Hot engine air must not creep forward under a sheet-metal partition into the space where a vehicle's sensors sit. The partition's lower part is 756 mm wide and ends 6 mm above a floor panel at 460 mm above ground; on each side a body panel leans outward, from 380 mm off the centre line at the floor to 420 mm at a height of 640, where a frame rail closes the top. These panels are removed for service, vary by a millimetre or so and shake, and the air behind is warm and may carry oil mist; 50 vehicles are built a year.

The gap is a wedge on each side, from 2 mm at the floor to 42 mm under the rail, with a 6 mm slot below. A metal edge cut to that shape would rattle or leave a leak, so the closing piece is soft.

It is one U-shaped piece of 3 mm EPDM, cut flat by laser, with no mould to pay for at this number. EPDM stands heat and weather well. It swells in oil, so it has to be looked at in service.

Its outer edges follow the floor and the leaning panels with 2 mm of press, and the panels can still be taken off. Inward it overlaps the partition by 22 mm, at the sides and below. The arms end at the rail's underside.

The press allows for panels that vary by a millimetre: with only 0.3 mm, one that stands 1 mm out would open a gap of 0.7 mm and let hot air past. With 2 mm, the rubber still presses on it by 1 mm. The 10 mm of overlap next to the partition's edge stay free of glue, so that the rubber can bend back under the press; 12 mm are left for the glue.

CAD program (CadQuery, mm):

```python
"""Baffle flap. Carries the partition on below the frame rails, out to the leaning body panels and the floor panel.

x runs across from the centre line, y is the height above ground, and z runs back from the partition's rear face.
"""

import cadquery as cq

SKIN = 2
SIDE_Y = 422
FRAME_Y = SIDE_Y - SKIN
NOSE_LOW = (-990, 460)
HULL_Y = 380
DECK_Z = 700
RAIL_H = 60
SEAL_PRESS = 2  # the panels vary by a millimetre; the edge bends back, as the 10 mm next to the partition's edge are not glued
FLAP_T = 3
FLAP_LAP = 24

floor, top, inner = NOSE_LOW[1] - SEAL_PRESS, DECK_Z - RAIL_H, HULL_Y - FLAP_LAP
half = [(HULL_Y + SEAL_PRESS, floor), (FRAME_Y + SEAL_PRESS, top), (inner, top), (inner, floor + 6 + FLAP_LAP)]
flap = cq.Workplane("XY").polyline(half + [(-y, z) for y, z in half[::-1]]).close().extrude(FLAP_T)

result = flap
```
